On the outside of a toy robot's left thigh, a hole of about Ø13 gives access to the hip nut. It needs a coloured cover that looks like part of the leg and that a repairer can take off and put back.

Datum: x forward, y height above the floor, z out from the leg's middle plane.

- Hole centre: (0, 164).
- The thigh's crown lies at z = 21 at height 125, 16 at 150, 12 at 168 and 9.5 at 177. Its surface rounds off to both edges, which run from x = −18 and 24 at the bottom to −12 and 13 at the top.
- A Ø3.1 locating hole is at (1, 138).
- No working load; children will pick at its edges.
- Yearly quantity: 100,000.

The cover is a thin patch that follows the thigh's surface. It stands 1.3 mm proud, which leaves fingernails little to lift, and its underside keeps 0.03 mm for a bond. Adhesive tape holds it, so it peels off without damage when the nut must be reached. The tape is thicker than that gap: at 0.1 mm it lifts the cover to 1.37 mm proud, which does no harm, as the peg still reaches well into its hole.

The outline runs from height 130 to 177 and is 22 mm wide at the bottom and 19 at the top, with corners rounded by 7 to 8 mm. It covers the hole with at least 2 mm to spare at the sides and more above and below, so the tape has a closed rim to grip.

One Ø2.9 peg enters the locating hole and sets the place. The curved surface keeps the cover from turning about it.

Injection moulding in coloured ABS gives the double curve and the finish in one step, without paint that could be scratched off. A solid peg, though, would be more than twice as thick as the 1.27 mm wall that it stands on, and would leave a sink mark on the outside. The peg is therefore cored from its tip with a Ø1.6 hole, 2.4 mm deep. This leaves a wall of 0.7 mm round the hole at the peg's root: 55% of the cover's wall, within the 60% that is usual for ABS.

The part in CadQuery (millimetres):

```python
"""Left thigh insert. x and y are as in the brief, but z runs the other way: the finished cover lies at negative z, its outside toward -z."""

import math
import cadquery as cq

DRAFT = 1.5  # skins
SLIGHT = 0.6  # draft of ribs, bosses and bores
GLUE = 0.03
CEILING = 45  # above every half shell
THIGH_OUTER = ((111, -17, 24, 20, .8), (125, -18, 24, 21, .8), (150, -18, 21, 16, .8), (168, -17, 18, 12, .8), (177, -12, 13, 9.5, .8), (181, -5, 6, 7, .8))
INSERT = ((-10, 130, 8), (12, 130, 8), (10, 177, 7), (-9, 177, 7))


def tan(angle):
    return math.tan(math.radians(angle))


def fair(rows, count):
    """Rows at even steps, on curves that pass through the given ones and never overshoot them."""
    steps = [math.hypot(b[0] - a[0], max(abs(b[1] - a[1]), abs(b[2] - a[2]))) for a, b in zip(rows, rows[1:])]
    rates = [[(v - u) / h for u, v in zip(a, b)] for a, b, h in zip(rows, rows[1:], steps)]
    slopes = [rates[0], *([2 * p * q / (p + q) if p * q > 0 else 0 for p, q in zip(a, b)] for a, b in zip(rates, rates[1:])), rates[-1]]
    run, out = [sum(steps[:i]) for i in range(len(steps) + 1)], []
    for s in (run[-1] * i / (count - 1) for i in range(count)):
        k = min(sum(r <= s for r in run), len(steps)) - 1
        t, h = (s - run[k]) / steps[k], steps[k]
        out.append([(1 + 2 * t) * (1 - t) ** 2 * a + t * (1 - t) ** 2 * h * p + t * t * (3 - 2 * t) * b + t * t * (t - 1) * h * q
                    for a, b, p, q in zip(rows[k], rows[k + 1], slopes[k], slopes[k + 1])])
    return out


def arch(x0, x1, high, full):
    """Half a section in the XY plane: from x0 over the crown to x1, leaning in by the draft."""
    mid, sides, ways = (x0 + x1) / 2, [], []
    for foot in (x0, x1):
        poles = [cq.Vector(foot, 0), cq.Vector(foot + math.copysign(full * high * tan(DRAFT), mid - foot), full * high),
                 cq.Vector(mid + (foot - mid) * full, high), cq.Vector(mid, high)]
        sides.append([sum((p * (math.comb(3, i) * t**i * (1 - t) ** (3 - i)) for i, p in enumerate(poles)), cq.Vector()) for t in (0, 0.25, 0.5, 0.75, 1)])
        ways.append((poles[1] - poles[0]) * 0.75)
    return cq.Edge.makeSpline(sides[0] + sides[1][-2::-1], tangents=[ways[0], ways[1] * -1], parameters=list(range(9)), scale=False)


def skin(rows):
    """Half a smooth body along y, above z = 0. Its two ends lean in for draft."""
    rows, sections = fair(rows, min(3 * len(rows), 20)), []
    for y, *sizes in rows:
        lean = 0.8 * (rows[0][0] + rows[-1][0] - 2 * y) / (rows[-1][0] - rows[0][0])
        curve = arch(*sizes).moved(cq.Location((0, y, 0), (1, 0, 0), 90 - lean))
        sections.append(cq.Wire.assembleEdges([curve, cq.Edge.makeLine(curve.endPoint(), curve.startPoint())]))
    return cq.Workplane(obj=cq.Solid.makeLoft(sections))


def post(at, d, z0, z1, draft=SLIGHT):
    """A round boss or hole, d across at z0: it widens toward z1 by the draft, or narrows if that is negative."""
    high = z1 - z0
    return cq.Workplane(obj=cq.Solid.makeCone(d / 2, d / 2 + high * tan(draft), high, cq.Vector(*at, z0), cq.Vector(0, 0, 1)))


def overlay(body, corners, thick):
    """A cover of even thickness that lies on a body within an outline."""
    points = [corner[:2] for corner in corners]
    outline = (
        cq.Sketch()
        .polygon([*points, points[0]])
        .vertices("<Y").fillet(corners[0][2])
        .reset()
        .vertices(">Y").fillet(corners[-1][2])
        .reset()
    )
    prism = cq.Workplane("XY").placeSketch(outline).extrude(CEILING, taper=SLIGHT)
    return body.translate((0, 0, thick)).intersect(prism).cut(body.translate((0, 0, GLUE)))


half = (
    overlay(skin(THIGH_OUTER), INSERT, 1.3)
    .union(post((1, 138), 2.9, 16.6, 19.6))
    .cut(post((1, 138), 1.6, 16.6, 19, -SLIGHT))  # cored as deep as the cover's underside, against a sink mark
)

result = half.mirror("XY")
```
